A robot arm stands on a hollow cast foot whose wiring space opens downward, and this part closes that opening against coolant mist and dust, yet comes off for repair. Measured up from the stand's surface, the foot offers a round recess 116 mm across with its ceiling at 5 mm, six M3 threads in that ceiling on a 107 mm circle (at 30° and every 60° from there), and a soft sealing ring, 90 mm inside and 98 mm outside, which hangs 1 mm below the ceiling until it is pressed flush. Nothing may touch the stand, the only load is the ring's push, and 500 are needed a year without money for a special tool.

The job is a flat lid with little load, so I cut a plain disc from 2 mm 5052-H32 sheet by laser. That needs no tool, and the alloy stands coolant mist without paint.

The disc is 115 mm across, which leaves 0.5 mm all round in the recess. Pulled up to the ceiling at 5 mm, its underside lies 3 mm above the stand. An M3 button head 1.65 mm high then still clears the stand by 1.35 mm; a tall socket head, 3 mm high, would touch it.

Six 3.4 mm holes match the threads on the 107 mm circle. They leave 2.3 mm of metal to the rim and lie outside the sealing ring, so no screw passes through the sealed space. Neighbouring screws are 53.5 mm apart. The disc has no bends or pressed rim, because the foot's ceiling holds it flat.

The part in CadQuery (millimetres):

```python
"""Base cover, the way up it is fitted; z = 0 is its underside, 3 mm above the stand."""

import cadquery as cq

CLEAR = {2: 2.2, 2.5: 2.7, 3: 3.4, 4: 4.5, 5: 5.5, 8: 9}

COVER_R = 57.5
COVER_T = 2
COVER_SCREW, COVER_SCREW_R = (3, 8), 53.5

result = (
    cq.Workplane("XY")
    .circle(COVER_R)
    .polarArray(COVER_SCREW_R, 30, 360, 6)
    .circle(CLEAR[COVER_SCREW[0]] / 2)
    .extrude(COVER_T)
)
```
